This piece drops into a notched sector and holds a glass lifter's tilt against 690 N m. Origin is the tilt pin's centre, X out through the engaged notch. The sector is 25 mm thick, 84 mm in rim radius, with notches 8.6 mm wide, whose flanks are straight for 7 mm.

The piece swings 6 degrees on a 19.9 mm pin at (80.6, -80.6), which must be locked to it, between cheeks 44 mm apart. The line from the origin through that pin is the foot's axis. Along it come a plate at 132 to 140 mm with a window 27 wide and 29 high, then an M10 hand stem at 180 mm. A 12 mm spring pushes from the plate, 22 mm off the axis on the notch's side.

Lifted, the piece must clear the rim but meet a horn beyond each end notch: one with its face from (82.9, 13.4) to (103, 10.8), the other rising to 92 mm radius. Outdoor use; 300 a year.

The pivot lies on the tangent through the notch, so the load passes through the pin and cannot turn the pawl out. The tooth is 8 mm wide, which leaves 0.6 mm of play in the notch.

With the force at its tip, 690 N m at 78 mm is 8.8 kN. On an 8 mm lever and a section 8 mm wide and 25 mm thick, that bends it to 260 MPa. I therefore take 42CrMo4, toughened to 33 HRC, with 3 mm fillets at the tooth's root.

The outline is laser cut from 25 mm plate, which passes the 27 mm window with its faces as rolled. Only the tooth's flanks and the edges beside them are milled. At 6 degrees the tip rises about 8 mm and clears the rim by 1.2 mm, still low enough to meet the 92 mm horn. A nose beside the tooth meets the other one.

A 20 mm wide tail carries the M10 thread. A 13 mm pocket seats the spring, and a radial M6 hole takes a set screw for the pin.

The model, in CadQuery:

```python
"""Tilt pawl."""

import math
import cadquery as cq

DRILL_POINT = 0.3
PIVOT_D = 20
SECTOR_R = 84
NOTCH_ROOT = SECTOR_R - 7
PAWL_AT = 114
LOCK_ANGLE = 45
PAWL_T, PAWL_R, PAWL_THROAT, PAWL_BACK = 25, 19, 94, 112  # toughened: 260 MPa in its tooth, a third of its yield
TOOTH_W, TOOTH_LEAD, TOOTH_FILLET, NOSE_AT, NOSE_END, NOSE_BACK = 8, 0.8, 3, 87, 12.4, 10.5
TAIL_W = 20
PAWL_SPRING_AT, PAWL_SEAT, PAWL_LUG, POCKET_D = 22, 110, (127, 32), 13
SET_SCREW_D = 6
STEM_AT = 180
STEM_THREAD = 10


def drilled_hole(d, depth):
    """The room of a blind hole from x = 0 towards -X, with its drill's point."""
    return (
        cq.Workplane("XY")
        .polyline([(0, 0), (0, d / 2), (-depth, d / 2), (-depth - DRILL_POINT * d, 0)])
        .close()
        .revolve(360, (0, 0, 0), (1, 0, 0))
    )


def turned(point, angle):
    a = math.radians(angle)
    return (point[0] * math.cos(a) - point[1] * math.sin(a), point[0] * math.sin(a) + point[1] * math.cos(a))


def pawl_arm():
    """About the tilt pin, X out through the tooth. The arm clears both horns; the nose meets the one whose face ends at (103, 10.8), the tooth the one of 92 mm radius."""
    half, tip, lead = TOOTH_W / 2, NOTCH_ROOT, TOOTH_LEAD
    nose, throat, under = NOSE_AT, PAWL_THROAT, PAWL_AT - PAWL_R
    heel = (throat, -math.sqrt(under**2 - throat**2))
    heel_angle = math.degrees(math.atan2(heel[1], heel[0]))
    tooth = [(throat, -half), (tip + lead, -half), (tip, lead - half), (tip, half - lead), (tip + lead, half), (nose, half)]
    # the lug's face runs down to the round boss about the pivot
    boss_top = (PAWL_LUG[0], math.sqrt(PAWL_R**2 - (PAWL_LUG[0] - PAWL_AT) ** 2))
    lug = [turned(p, -LOCK_ANGLE) for p in (PAWL_LUG, boss_top)]
    roots = cq.selectors.NearestToPointSelector((*tooth[0], 0)) + cq.selectors.NearestToPointSelector((*tooth[-1], 0))
    return (
        cq.Workplane("XY", origin=(0, 0, -PAWL_T / 2))
        .polyline([heel, *tooth, (nose, NOSE_END), (PAWL_BACK - NOSE_BACK, NOSE_BACK), (PAWL_BACK, 0), *lug])
        .threePointArc(turned((PAWL_AT, -PAWL_R), -LOCK_ANGLE), turned((under, 0), -LOCK_ANGLE))
        .threePointArc(turned((under, 0), (heel_angle - LOCK_ANGLE) / 2), heel)
        .close()
        .extrude(PAWL_T)
        .edges(roots)
        .fillet(TOOTH_FILLET)
    )


# the tail and the holes lie along the foot's axes
tail = (
    cq.Workplane("XY", origin=((PAWL_AT + STEM_AT) / 2, 0, -PAWL_T / 2))
    .slot2D(STEM_AT - PAWL_AT + TAIL_W, TAIL_W)
    .extrude(PAWL_T)
)
pivot_hole = cq.Workplane("XY", origin=(PAWL_AT, 0, -PAWL_T)).circle(PIVOT_D / 2).extrude(2 * PAWL_T)
stem_hole = cq.Workplane("XY", origin=(STEM_AT, 0, -PAWL_T)).circle(STEM_THREAD / 2).extrude(2 * PAWL_T)
set_screw = cq.Workplane("XZ", origin=(PAWL_AT, -PAWL_R, 0)).circle(SET_SCREW_D / 2).extrude(-PAWL_R)
pocket = drilled_hole(POCKET_D, PAWL_LUG[0] - PAWL_SEAT).translate((PAWL_LUG[0], PAWL_SPRING_AT, 0))

result = (
    pawl_arm()
    .rotate((0, 0, 0), (0, 0, 1), LOCK_ANGLE)
    .union(tail)
    .cut(pivot_hole)
    .cut(stem_hole)
    .cut(set_screw)
    .cut(pocket)
    .rotate((0, 0, 0), (0, 0, 1), -LOCK_ANGLE)
)
```
